The drive reducer on our rail cart hangs on its axle and is kept from turning by an arm. I need the fixed point that the arm's end is bolted to.

Take the corner where the box's back wall meets the underside of its floor as datum. The bolt is an M16, lying across the cart, 59 mm ahead of the wall and 140 mm below the floor. It passes through a rubber bush 30 mm long, whose end face seats against your part. Wall and floor are 6 mm steel. The floor is unbroken for 160 mm ahead of the wall, and the wall reaches 180 mm down.

The arm pushes up or down with 3.9 kN at peak torque and reverses with every start and stop. Floor washing reaches it. 60 a year.

The force is vertical and the floor is straight above the bolt, so a flat plate welded into the corner carries it almost directly. It needs no bends or gussets. I laser cut it from 15 mm S355.

The plate runs 89 mm along the floor and 170 mm down the wall, which gives two long weld lines at right angles. Around the bolt it keeps a 30 mm radius. The 17.5 mm hole leaves the M16 a little play for lining up the arm.

The bush sits beside the plate, so the force acts 15 + 7.5 = 22.5 mm from the plate's middle. That bends it with 88 N m. Across 89 x 15 mm at the floor this is 26 MPa, low enough for a load that reverses all day. Bearing pressure under the bolt is 3900 / (16 x 15) = 16 MPa.

The model, in build123d:

```python
"""Torque lug.

The origin is the bolt's centre, not the corner: x runs rearward to the wall, y up to the floor, and the bush seats on the face at z = LUG_T.
"""

from build123d import *

DECK_H, BOX_L = 250, 700
PLATE, WALL = 10, 6  # deck, rims and ribs; box and end plates
UNDER_H = DECK_H - PLATE
AXLE_Y = (450, 5340)  # front and rear axle, from the cart's front; the reducer hangs on the front one
WHEEL_D = 200
AXLE_H = WHEEL_D / 2
ARM_L = 185
LUG_T = 15
LUG_R = 30
CLEARANCE = {3: 3.4, 4: 4.5, 5: 5.5, 6: 6.6, 8: 9, 10: 11, 12: 13.5, 16: 17.5}


def pierce(points, d):
    """Round holes in the sketch that is being built."""
    with Locations(*points):
        Circle(d / 2, mode=Mode.SUBTRACT)


LUG_L = BOX_L - WALL - AXLE_Y[0] - ARM_L

with BuildPart() as lug:  # welded into the corner of back wall and box floor
    with BuildSketch():
        Circle(LUG_R)
        Polygon((0, -LUG_R), (LUG_L, -LUG_R), (LUG_L, UNDER_H - AXLE_H), (-LUG_R, UNDER_H - AXLE_H), (-LUG_R, 0), align=None)
        pierce([(0, 0)], CLEARANCE[16])
    extrude(amount=LUG_T)

result = lug.part
```
